Inside a robot joint a hollow shaft links motor, brake and strain wave gear. Positions run along the axis from the rear face of the gear's wave generator, positive toward the brake.

- Wave generator: −9 to 0, bore 23 mm with a flat 11.12 mm from the axis, from −8.5 to −1.
- Lip seal for a 25 mm shaft: 1.5 to 5.5.
- Ball bearings 25 × 37 × 7, inner rings 28.8 mm outside: 7.5 to 14.5, and 50.5 to 57.5.
- Magnet rotor, bonded on: bore 32 mm, 19 to 44.
- Brake hub: 57.5 to 64.5, with the same bore and flat as the wave generator; here the flat runs from 59 to 64.5.
- Ring nuts M23 × 0.5 clamp outward of −9 and of 64.5; each has a 1.5 mm plain pilot, then 3 mm of thread.
- An 18 mm tube passes through and turns separately.
- 3,000 rpm, 2.7 Nm peak; 300 a year.

The tube inside and the 23 mm bores outside leave little room. The shaft is bored to 19.5 mm, which clears the tube by 0.75 mm all round, and its ends measure 22.97 mm. That leaves a wall of about 1.7 mm, or 1.35 mm at the flats. Torsion there is only about 3 MPa at 2.7 Nm.

It is turned from 42CrMo4 as sold, at 30 HRC, so no heat treatment can warp it. The bearing seats are ground to 25.01 mm for a light press fit, and the seal runs on the front one.

Diameters rise toward the middle, so everything slides on from its own end. The wave generator is clamped against the end of the front seat, the bearings stand against 28.3 mm shoulders, and a 34 mm collar stops the magnet rotor.

One milled flat at each end, 11.1 mm from the axis, drives wave generator and brake hub. The shaft is 82.1 mm long and ends 0.2 mm short of each nut's inner seat.

The model, in build123d:

```python
"""Large rotor shaft. z runs toward the brake; the rear face of the wave generator, from which the brief measures, lies at z = -13."""

import math
from dataclasses import dataclass
from build123d import *

SLIP = 0.03
PILOT = 1.5  # depth of the registers in a drive
SPRING_GAP, AIR_GAP, BOARD, BOARD_POST = 1, 0.5, 1.6, 5
FRONT_LIP, REAR_LIP, BRAKE_SPIGOT = 1, 1.5, 1  # what holds the outer rings of a rotor's bearings
NUT_PILOT = 1.5
NUT_THREAD = 3


@dataclass(frozen=True)
class Joint:
    """One size of arm joint. z runs along its axis from the branch toward the cap, x along the branch."""

    name: str
    end_d: float  # barrel at its output end, branch and band
    crown_d: float
    front: float  # output end
    top: float  # cap's face
    rim: float  # slanted face between housing and cap
    slant: float
    branch: float
    band: float
    collar_d: float
    cap_circle: float
    cap_m: float
    cove: tuple  # in the cap's face: its circle, and the diameter of its section
    wall: float
    rim_bore: float
    o_ring: float
    spigot_d: float
    way_d: float  # cable way through a socket's floor
    dowel: tuple  # diameter, radius
    radial: tuple  # a collar's set screws: thread, length
    screws: int  # in each ring of screws
    flange_d: float
    bolt_circle: float
    gear_m: float
    gear_dowel: float
    pilot_d: float
    race_d: float  # inner ring of the output bearing
    nose: float  # the outer ring's depths: nose, flange
    ring: float
    spline: float  # circular spline's flange
    out_circle: float
    out_m: float
    out_dowel: tuple  # diameter, circle, first angle
    cup_d: float
    cup_circle: float
    cup_m: float
    gear_z: float  # back of the circular spline
    teeth: float  # face width
    can_m: float
    stator_d: float
    rotor_d: float
    carrier_d: float
    stack: float
    bearing: tuple  # bore, outside, width, inner ring's outside
    seal: float  # width of both lip seals
    shaft_bore: float
    tube: tuple  # outside, bore, collar
    nut: tuple  # thread, outside, seat of the encoder ring
    brake: tuple  # outside, depth
    post_circle: float
    post_m: float
    board_d: float
    core: float  # of motor lead and harness, over the insulation: 1.5 and 0.5 mm2
    bundle: tuple  # the circle of the harness's cores in the hollow shaft, and the radius of its sleeve's flare
    notch: float  # the leads' way through shield and boards
    plug: tuple  # of a power plug: pitch, width, mouth from the axis on the shaft's and on the branch's side
    motor_plug: tuple  # its mouth from the board's notch, and its pitch
    lengths: tuple  # of the gear, can, cup, output and brake screws

    pitch = property(lambda j: j.branch + j.band + j.front)  # from one axis to the next branch
    ring_z = property(lambda j: j.nose + j.ring - j.front)  # back of the output bearing
    seat_z = property(lambda j: j.ring_z + j.spline)
    race_z = property(lambda j: -j.front - 1 - PILOT)  # face of the inner ring
    cup_z = property(lambda j: j.ring_z + 1 - PILOT)  # face of the flexspline's boss
    floor_z = property(lambda j: j.gear_z + j.seal + j.bearing[2])  # floor of the motor can
    spring_z = property(lambda j: j.gear_z - PILOT + j.seal + FRONT_LIP)
    bearing_z = property(lambda j: (j.spring_z + SPRING_GAP, j.shield_z + REAR_LIP))  # the floating one and the fixed one
    stack_z = property(lambda j: j.floor_z + 5)
    shield_z = property(lambda j: j.stack_z + j.stack + 5)
    brake_z = property(lambda j: j.bearing_z[1] + j.bearing[2] + BRAKE_SPIGOT)
    encoder_z = property(lambda j: j.brake_z + j.brake[1] + AIR_GAP)
    reader_z = property(lambda j: j.encoder_z + 2 + AIR_GAP)
    output_ring_z = property(lambda j: j.reader_z + BOARD + AIR_GAP)
    board_z = property(lambda j: j.reader_z + BOARD + BOARD_POST)
    rim_plane = property(lambda j: Plane.XY.offset(j.rim).rotated((0, -j.slant, 0)))
    socket = property(lambda j: Plane((j.branch, 0, 0), (0, 0, -1), (1, 0, 0)))  # root of the branch's collar


LARGE = Joint(
    "Large", end_d=113, crown_d=118, front=62, top=78, rim=54, slant=8, branch=66, band=16, collar_d=109, cap_circle=102, cap_m=3, cove=(94, 10),
    wall=5.5, rim_bore=93, o_ring=109, spigot_d=88, way_d=66, dowel=(4, 39), radial=(8, 12), screws=8,
    flange_d=107, bolt_circle=98, gear_m=4, gear_dowel=5, pilot_d=88, race_d=70, nose=6, ring=10, spline=6, out_circle=56, out_m=5, out_dowel=(5, 48, 22.5),
    cup_d=62, cup_circle=30, cup_m=6, gear_z=-10, teeth=10, can_m=3, stator_d=76, rotor_d=46, carrier_d=32, stack=25,
    bearing=(25, 37, 7, 28.8), seal=4, shaft_bore=19.5, tube=(18, 15, 22), nut=(23, 30, 29), brake=(58, 10), post_circle=68, post_m=3,
    board_d=82, core=2.2, bundle=(4.6, 6), notch=9, plug=(5, 14.6, 15, 29), motor_plug=(13, 3.5), lengths=(25, 60, 16, 16, 12))
FLAT = 0.4  # depth of the flats on a rotor shaft


def contour(points):
    """The corners of a closed outline, as (u, v, middle of the arc that leads there or None).
    A third number breaks that corner: positive a chamfer, negative a radius."""
    out = []
    for k, (u, v, *size) in enumerate(points):
        if not size or not size[0]:
            out.append((u, v, None))
            continue
        here = Vector(u, v)
        a, b = ((Vector(*points[n % len(points)][:2]) - here).normalized() for n in (k - 1, k + 1))
        half = math.radians(a.get_angle(b)) / 2
        leg = size[0] if size[0] > 0 else -size[0] / math.tan(half)
        middle = here + (a + b).normalized() * (-size[0] * (1 / math.sin(half) - 1))
        start, end = here + a * leg, here + b * leg
        out += [(start.X, start.Y, None), (end.X, end.Y, (middle.X, middle.Y) if size[0] < 0 else None)]
    return out


def outline(points, plane=Plane.XY):
    """A sketch of one closed outline."""
    corners = contour(points)
    with BuildSketch(plane) as sketch:
        with BuildLine():
            for (u0, v0, _), (u, v, middle) in zip(corners[-1:] + corners, corners):
                if middle:
                    ThreePointArc((u0, v0), middle, (u, v))
                elif math.hypot(u - u0, v - v0) > 1e-6:
                    Line((u0, v0), (u, v))
        make_face()
    return sketch.sketch


def radii(profile):
    return [(d / 2, *rest) for d, *rest in profile]


def turn(profile, plane=Plane.XY, mode=Mode.ADD):
    """Revolves a profile of (diameter, height, corner) about the plane's normal."""
    section = outline(radii(profile), Plane(plane.origin, plane.x_dir, -plane.y_dir))
    revolve(section, Axis(plane.origin, plane.z_dir), mode=mode)


def generator_z(j):
    """Front and back of the wave generator."""
    back = j.gear_z - PILOT - 1.5
    return back - j.teeth + 1, back


NUT_SEAT = NUT_PILOT + NUT_THREAD  # heights on a rotor nut, from the face that clamps


def nut_faces(j):
    """Where the front nut bears on the wave generator, and the rear one on the brake's hub."""
    return generator_z(j)[0], j.encoder_z - NUT_SEAT


def journals(j):
    """The ground seats of the bearings, k5; the seal runs on the first: diameter, from, to."""
    (bore, _, width, _), (front, rear) = j.bearing, j.bearing_z
    return [(bore + 0.01, generator_z(j)[1], front + width), (bore + 0.01, rear, rear + width - 0.3)]


def shaft_ends(j):
    """Each stops just short of its nut's seat."""
    front, rear = nut_faces(j)
    return front - NUT_SEAT + 0.2, rear + NUT_SEAT - 0.2


def rotor_shaft_profile(j, stock=0.0):
    (d, back, front), (_, rear, last) = journals(j)
    (nose, tail), journal, step = shaft_ends(j), d + 2 * stock, j.bearing[3] - 0.5
    end, top = j.nut[0] - SLIP, j.stack_z + j.stack
    return [(j.shaft_bore, nose, 0.2), (end, nose, 0.3), (end, back), (journal, back, 0.3), (journal, front), (step, front), (step, j.stack_z - 2), (j.carrier_d + 2, j.stack_z - 2), (j.carrier_d + 2, j.stack_z),
            (j.carrier_d - SLIP, j.stack_z), (j.carrier_d - SLIP, top, 0.5), (step, top), (step, rear), (journal, rear), (journal, last, 0.3), (end, last), (end, tail, 0.3), (j.shaft_bore, tail, 0.2)]


def shaft_flats(j):
    """Height of the flats from the axis, and their spans: in the wave generator and in the brake's hub."""
    nose, tail = shaft_ends(j)
    return j.nut[0] / 2 - FLAT, [(nose - 1, generator_z(j)[1] - 0.5), (j.brake_z, tail + 1)]


j = LARGE

height, spans = shaft_flats(j)
with BuildPart() as shaft:
    turn(rotor_shaft_profile(j))
    for z0, z1 in spans:
        with Locations((height, 0, z0)):
            Box(5, 20, z1 - z0, align=(Align.MIN, Align.CENTER, Align.MIN), mode=Mode.SUBTRACT)

result = shaft.part
```
